A bedside cabinet has one of these low on each side, joining the front and rear posts under the side panel. It also steadies the cupboard's floor. Heights are from the room's floor; depths are from the upright plane through the middle of the post mortises.

1. The posts stand 306 mm apart. Each has an upright, round-ended mortise, 20 x 8 and 26 deep, centred at height 296. The posts' outer faces lie 9 outside the plane.
2. The side panel, 7.5 thick, stands in the plane with its lower edge at 306.
3. The cupboard's floor has its top at 314 and its edge 9.5 inside the plane. A tongue on it, 5.8 thick with its underside at 296, reaches to 4.5 from the plane and must stay free to slide along.
4. Load: 100 N down at mid-length. A foot that catches on carpet also pulls or pushes the rail lengthwise with 178 N.
5. Make 400 a year, to match red-brown hardwood.

Three things meet in this rail, so its section is drawn round them. It is acacia, 18 mm thick and 36 high, flush with the posts outside and with the cupboard's floor on top.

The panel stands in an 8 x 8 mm groove in the upper edge. The floor's tongue enters a housing 6 high and 5 deep in the inner face. The housing ends 4 mm below the groove, so the two don't meet. Below it remains a solid 18 x 18 mm. Even that alone carries 100 N at mid-length: 7,650 / 972 = 7.9 MPa.

The tenons are 19.8 x 7.8 and 25 long, routed round to fill the mortises and chamfered by 1 mm to start easily. Glued over some 1,200 mm² each, they see about 0.15 MPa from the 178 N. A caught foot also tries to rack the frame, so the joints need a load test. Groove and housing run the whole length, so both are straight passes.

The model, in CadQuery:

```python
"""Side rail, centred on the origin: z = 0 lies 296 above the room's floor, y = 0 is the plane
through the middle of the post mortises, and the inner face looks toward +y."""

import cadquery as cq

DEPTH = 390
POST = 42
RAIL_H = 36
RAIL_T = 18
FIT = 0.2
MORTISE_W = 8
MORTISE_L = 20
TENON_L = 25
TENON_LEAD = 1
GROOVE = 8
HOUSING_W, HOUSING_D = 6, 5  # housing in the inner face for the floor's tongue
DECK_T = 18
IN_Y = DEPTH / 2 - POST
FLOOR_HOUSING = (RAIL_H + HOUSING_W) / 2 - DECK_T


def tenons(between, length=TENON_L, across="ZY"):
    """A rounded tenon beyond each shoulder, with a chamfer at its tip."""
    return (
        cq.Workplane(across)
        .slot2D(MORTISE_L - FIT, MORTISE_W - FIT)
        .extrude(between / 2 + length, both=True)
        .faces("<X or >X")
        .edges()
        .chamfer(TENON_LEAD)
    )


housing_z = FLOOR_HOUSING

groove = cq.Workplane("XY").box(DEPTH, MORTISE_W, GROOVE).translate((0, 0, (RAIL_H - GROOVE) / 2))
housing = (
    cq.Workplane("XY")
    .box(DEPTH, HOUSING_D, HOUSING_W)
    .translate((0, (RAIL_T - HOUSING_D) / 2, housing_z))
)

rail = (
    cq.Workplane("XY")
    .box(2 * IN_Y, RAIL_T, RAIL_H)
    .cut(groove)
    .cut(housing)
    .union(tenons(2 * IN_Y))
)

result = rail
```
